In a stamping die, four hardened 16 mm pins on the moving stripper roll into the die plate on 3 mm balls. This part is the outer track for one pin. The fit must have no play, because punches with 0.035 mm clearance depend on it.

Depths are from the die plate's top face:
- Plate: 18 mm thick, with a 28 mm bore.
- Below it, a 29 mm clearance hole runs through the next plate into the shoe. It ends 45 mm deep, on a step around a 23 mm hole.
- The ball cage has six rows, 4 mm apart. It enters from above; with the die shut the rows lie 18.5 to 38.5 mm deep.
- Nothing may stand above the face.
- The final position is taken from the pin when the die is first closed.

It runs at 180 strokes a minute or more, with a film of light oil. 80 pieces a year.

The balls are deepest just when the punches cut, 18.5 to 38.5 mm down. A bush as deep as the plate would hold none of them then, so I make it 44.8 mm long and all six rows stay in it. The step it stands on is 45 mm deep. A bush of the full 45 mm would have nothing to spare: a hole 0.1 mm too shallow would lift it 0.1 mm above the face. The 0.2 mm left over is for the errors of hole and bush together.

The bore is 16 + 2 x 3 - 0.015 = 21.985 mm, so the balls are always slightly squeezed and there is no play. The top 2 mm widen by 0.3 mm a side to lead them into that squeeze.

Rolling contact calls for 100Cr6 at 60 HRC, turned, then ground inside and out. The outside is 27.97 mm. That leaves 0.03 mm in the plate's bore for retaining compound, which cures with the pin in place; a press fit would carry over the bore's position error. The wall is 3 mm. The price is that the compound holds only the top 17.8 mm, above the loaded rows.

The part in OpenSCAD (millimetres):

```openscad
// Inner bush. z = 0 is its lower end, in the shoe; the balls enter at the
// upper end, z = INNER_BUSH_H, which lies 0.2 under the die plate's top face.

$fn = 96;

BOND = 0.03;
EDGE = 0.5;
BALL_D = 3;
PRELOAD = 0.015;  // of the balls, on the diameter
PIN_D = 16;
INNER_BORE = PIN_D + 2 * BALL_D - PRELOAD;
INNER_BUSH_D = 28;
INNER_BUSH_H = 44.8;  // on a step 45 deep, so that it stays under the face
RUN_IN = 0.3;  // the taper that leads the balls into their preload
RUN_IN_L = 2;

module bush() {
    r_out = (INNER_BUSH_D - BOND) / 2;
    r_in = INNER_BORE / 2;

    rotate_extrude()
        polygon([
            [r_in + EDGE, 0],
            [r_out - EDGE, 0],
            [r_out, EDGE],
            [r_out, INNER_BUSH_H - EDGE],
            [r_out - EDGE, INNER_BUSH_H],
            [r_in + RUN_IN, INNER_BUSH_H],
            [r_in, INNER_BUSH_H - RUN_IN_L],
            [r_in, EDGE]
        ]);
}

bush();
```
